The moving half of a cryopump's relief valve, this part must lift when the vessel is about 16 kPa above atmosphere and close again by itself. Measured from the flat seat face in its housing, a 45 degree cone narrows from 25 to 20.5 mm over the first 2.25 mm, a guide bore of 5.2 mm runs from 5 to 11 mm deep, and below that come a 13 mm long spring of 6 N, a 1 mm retainer with a 5.1 mm bore and a 0.7 mm clip for a 4 mm groove. An O-ring 17 × 2.5 seals on the cone; the chamber above is 36 mm wide and 9.5 mm high, the lift is 3 mm, released gas carries charcoal dust, and 500 are needed a year.

The O-ring seals on about 22 mm, or 380 mm², so the spring's 6 N gives way at 6 / 380 = 0.016 MPa, the 16 kPa asked for. The loads are small, and 6061 aluminium turns quickly. Stem and seal groove are cut in one chucking, so the ring runs true to the guide.

The O-ring sits on a 17.4 mm root, slightly stretched. A 19.6 mm lip below it stops the escaping gas from pulling it off, and still passes the 20.5 mm throat with 0.45 mm a side.

The 28 mm disc overlaps the 25 mm mouth of the cone. When vacuum pulls the poppet in, the disc lands on the flat face and limits the squeeze on the ring. It leaves 4 mm all round in the chamber for the gas.

The 5 mm stem has 0.1 mm of play a side in its guide, so dust is less likely to jam it. The clip's groove is 25 mm below the disc: 11 mm to the end of the guide, 13 for the spring and 1 for the retainer.

The part in FreeCAD (millimetres):

```python
"""Relief poppet."""

import FreeCAD as App
import Part
from FreeCAD import Vector

RELIEF_HEAD = 14
RELIEF_FLOOR = 3
RELIEF_SPRING = (8.5, 0.7, 13)
RETAINER_T = 1
POPPET_ROOT = 17.4
POPPET_LIP = 19.6
POPPET_GROOVE = 2.65
RELIEF_CLIP = RELIEF_FLOOR - RELIEF_SPRING[2] - RETAINER_T


def turned(*profile):
    """A body of revolution about z, from (diameter, z) corners."""
    points = [Vector(d / 2, 0, z) for d, z in profile]
    section = Part.Face(Part.makePolygon(points + points[:1]))
    return section.revolve(Vector(0, 0, 0), Vector(0, 0, 1), 360)


clip, lip = RELIEF_CLIP - RELIEF_HEAD, -POPPET_GROOVE

result = turned((0, clip - 3), (4, clip - 3), (5, clip - 2.5), (5, clip - 0.7), (4, clip - 0.7), (4, clip + 0.05), (5, clip + 0.05),
                (5, lip - 1), (POPPET_LIP, lip - 1), (POPPET_LIP, lip), (POPPET_ROOT, lip), (POPPET_ROOT, 0), (28, 0), (28, 2), (26, 3), (0, 3))
Part.show(result)
```
